A floor robot's right side brush has a flat gearbox, and this piece closes it from below, guides the upright output shaft and holds two 2 mm knurled gear pins whose tips the case above steadies. With the output axis and the joint with the case as datum (x outboard, y rearward, mm), the pins stand at (-20.8, 0) and (-23.1, -19.1), the motor above at (-27.2, -32.4), and screws pass at (20.2, 9.4), (-5.5, -23) and (-33.1, 17.6) into chassis posts made to suit; the case's outline has radii of 19, 18.1 and 13.4 mm round output, first-named pin and motor. The shaft is 7.95 mm thick at the joint, tapers 0.6° a side downward and meets the brush's hub 13.4 mm below, with a 14 mm felt ring 1.5 mm thick between; the gear on the second pin has a gate stub 2.8 mm from its axis on its lower face. Peak output torque is 0.25 N m, hair and grit come from below, and 200,000 are made a year.

Pressed pins must stay upright for their gears to mesh, so I take glass-filled nylon, which is stiff and holds a press fit. The plate is 1.6 mm thick and follows the case's outline with three screw ears; the same screws clamp case and plate to the chassis.

That thickness is too little to hold a pin. Under each one a 5 mm boss deepens the hole to at least 2.6 mm, and the holes are 1.97 mm so that the knurl bites. Round the second pin a 4 mm boss, 0.5 mm high, carries the gear inside the circle of its gate stub, which turns clear.

The shaft runs in a neck 11.5 mm long and 12 mm across. Its bore starts at 8.1 mm and tapers with the shaft, so the play stays at 0.15 mm along the whole length and the core still draws. The neck ends where the felt fits above the hub with 0.4 mm to spare.

CAD program (FreeCAD, mm):

```python
"""Right brush plate, drawn from the robot's middle on the floor: the output axis stands at x = 111, y = -90, and the joint with the case lies at z = 27."""

import FreeCAD as App
import Part
from FreeCAD import Vector
from math import acos, atan2, cos, degrees, hypot, radians, sin, tan

THIN = 1.6
DRAFT = 0.6
CLEAR = 2.5
LEAD_IN = 0.3
PINION, FIRST_BIG = (0.5, 12, 0.3), (0.5, 44, -0.3)
FIRST_SMALL, SECOND_BIG = (0.6, 13, 0.3), (0.6, 51, -0.3)
SECOND_SMALL, BRUSH_GEAR = (0.8, 12, 0.3), (0.8, 40, -0.3)
THRUST_BOSS, THRUST_D = 0.5, 4  # a gear's gated end runs on a boss of its plate, which keeps the gate's stub clear
BOSS_LEAD_IN = THRUST_BOSS + 0.1  # through the boss, so that only the pin's knurl is pressed
PIN_TIGHT = 1.97
PIN_DEEP = 2.5
BRUSH = (111, -90)
BRUSH_SECOND_AT, BRUSH_FIRST_AT, BRUSH_MOTOR_AT = 180, 263, 253  # bearing of each shaft from the one before
BRUSH_CASE_LOW, BRUSH_SCREWS = 25.4, [(131.2, -80.6), (105.5, -113), (77.9, -72.4)]
HUB_TOP = 13.6


def polar(r, angle, centre=(0, 0)):
    return centre[0] + r * cos(radians(angle)), centre[1] + r * sin(radians(angle))


def bearing_of(a, b):
    return degrees(atan2(b[1] - a[1], b[0] - a[0]))


def centres(a, b):
    return a[0] * (a[1] + b[1]) / 2


def tip_r(gear):
    return gear[0] * (gear[1] / 2 + 1 + gear[2])


BRUSH_PAIRS = [(BRUSH_GEAR, SECOND_SMALL), (SECOND_BIG, FIRST_SMALL), (FIRST_BIG, PINION)]
BRUSH_SECOND = polar(centres(*BRUSH_PAIRS[0]), BRUSH_SECOND_AT, BRUSH)
BRUSH_FIRST = polar(centres(*BRUSH_PAIRS[1]), BRUSH_FIRST_AT, BRUSH_SECOND)
BRUSH_MOTOR = polar(centres(*BRUSH_PAIRS[2]), BRUSH_MOTOR_AT, BRUSH_FIRST)
BRUSH_SHAFTS = [BRUSH, BRUSH_SECOND, BRUSH_FIRST, BRUSH_MOTOR]
BRUSH_RIM = BRUSH_CASE_LOW + THIN


def belted(circles):
    """What a band round the circles (x, y, r), listed anticlockwise, encloses."""
    pairs = list(zip(circles, circles[1:] + circles[:1]))
    ways = [bearing_of(a, b) - degrees(acos((a[2] - b[2]) / hypot(b[0] - a[0], b[1] - a[1]))) for a, b in pairs]
    edges = []
    for k, (a, b) in enumerate(pairs):
        turn = (ways[k] - ways[k - 1]) % 360
        edges.append(Part.makeCircle(a[2], Vector(a[0], a[1], 0), Vector(0, 0, 1), ways[k - 1], ways[k - 1] + turn))
        edges.append(Part.makeLine(Vector(*polar(a[2], ways[k], a), 0), Vector(*polar(b[2], ways[k], b), 0)))
    return Part.Face(Part.Wire(edges))


def drafted(d, points, start, end):
    """Discs at their size at height start, drawn to height end and narrowing by the draft on the way."""
    height = abs(end - start)
    way = Vector(0, 0, 1 if end > start else -1)
    return [Part.makeCone(d / 2, d / 2 - height * tan(radians(DRAFT)), height, Vector(*point, start), way) for point in points]


def holes(d, points, start, end):
    return [Part.makeCylinder(d / 2, abs(end - start), Vector(*point, min(start, end))) for point in points]


def lead_in(d, point, mouth, size=LEAD_IN):
    """Chamfer at the mouth of a hole that runs down from that height."""
    return Part.makeCone(d / 2 + size, d / 2 - 0.1, size + 0.1, Vector(*point, mouth), Vector(0, 0, -1))


def brush_case_plan():
    second = (*BRUSH_SECOND, tip_r(SECOND_BIG) + 0.8 + THIN)
    return [belted([(*BRUSH, tip_r(BRUSH_GEAR) + 0.8 + THIN), second]), belted([second, (*BRUSH_MOTOR, 13.4)])]


def brush_flange():
    ears = [belted([(*point, 3.2), (*shaft, 9)]) for point, shaft in zip(BRUSH_SCREWS, (BRUSH, BRUSH_FIRST, BRUSH_SECOND))]
    parts = [face.translated(Vector(0, 0, BRUSH_CASE_LOW)).extrude(Vector(0, 0, THIN)) for face in brush_case_plan() + ears]
    flange = parts[0].multiFuse(parts[1:]).removeSplitter()
    return flange.cut(holes(CLEAR, BRUSH_SCREWS, BRUSH_CASE_LOW - 1, BRUSH_RIM + 1))


NECK_LOW = HUB_TOP + 1.9

plate = brush_flange().multiFuse(
    drafted(12, [BRUSH], BRUSH_CASE_LOW, NECK_LOW)
    + drafted(5, BRUSH_SHAFTS[1:3], BRUSH_CASE_LOW, BRUSH_CASE_LOW - 2)
    + drafted(THRUST_D, [BRUSH_FIRST], BRUSH_RIM, BRUSH_RIM + THRUST_BOSS)
).removeSplitter()
plate = plate.cut(
    drafted(8.1, [BRUSH], BRUSH_RIM, NECK_LOW)
    + holes(PIN_TIGHT, BRUSH_SHAFTS[1:3], BRUSH_RIM + THRUST_BOSS, BRUSH_RIM - PIN_DEEP - 0.1)
)
plate = plate.cut([
    lead_in(PIN_TIGHT, BRUSH_SECOND, BRUSH_RIM),
    lead_in(PIN_TIGHT, BRUSH_FIRST, BRUSH_RIM + THRUST_BOSS, BOSS_LEAD_IN),
    lead_in(8.1, BRUSH, BRUSH_RIM),
])

result = plate.removeSplitter()
Part.show(result)
```
